A leg of a walking sculpture swings on a brass tube at its hip. The leg does not stand in the middle of its bay, and something must keep it in its place along the tube.

With the tube's end as zero:
- The tube is 4 mm outside and 53 long. Once the leg is mounted, a frame wall stands 0.5 mm beyond each end.
- The leg's near face is to run at 16.3 mm, with about 0.3 mm of play.
- The leg's wooden end round the tube has a radius of 6 mm and rocks through about 97 degrees, rubbing lightly on this part.
- The part must stay put on the tube while the leg lies on a bench, with no loose pieces to lose.
- It is seen from the side, among dark-stained wood.
- No oil. Twelve a year.

The length follows from the leg's place: 16.3 less 0.3 of play gives 16.0 mm, with the outer end flush with the tube's.

A clip or a screw would be one more piece, so the spacer holds by its own fit. Its bore is reamed to 3.9 mm for the 4 mm tube. The stretch is 0.1 / 3.9 = 2.6 %, which acetal takes elastically. Acetal also runs dry against wood, and in black it disappears among the stained parts.

The outside is 7 mm. That leaves a 1.55 mm wall to grip the tube, and it stays well inside the 12 mm wooden end that rubs on it. The shape is a plain ring, turned, reamed and parted off from rod. The grip may relax over the years; once the leg is mounted, the frame wall beside the tube's end keeps the spacer from wandering.

CAD program (build123d, mm):

```python
"""Long hip spacer."""

from build123d import *

PLY, THIN_PLY = 6.0, 4.0  # the sheets in hand, as measured
RIB_PITCH = 60
BAY_WIDTH = RIB_PITCH - PLY
CORE_WIDTH = PLY + 2 * THIN_PLY  # the fork for a thigh or shin, which is two thick layers wide
LEG_WIDTH = CORE_WIDTH + 2 * PLY
LINK_GAP = 0.8  # four links share a crank pin, with a shim ring in each gap
STAGGER = THIN_PLY / 2 + LINK_GAP  # the two legs of a pair stand this far to each side of the bay's middle, so that both links clear their forks
HIP_SPACER_D = 7
HIP_SPACER_BORE = 3.9
SPACER_PLAY = 0.3
HIP_SLEEVE = BAY_WIDTH - 1
LONG_HIP_SPACER = (HIP_SLEEVE - LEG_WIDTH) / 2 + STAGGER - SPACER_PLAY
UP = (Align.CENTER, Align.CENTER, Align.MIN)
bore = HIP_SPACER_BORE
outside = HIP_SPACER_D
length = LONG_HIP_SPACER

with BuildPart() as part:
    Cylinder(outside / 2, length, align=UP)
    Hole(bore / 2)

result = part.part
```
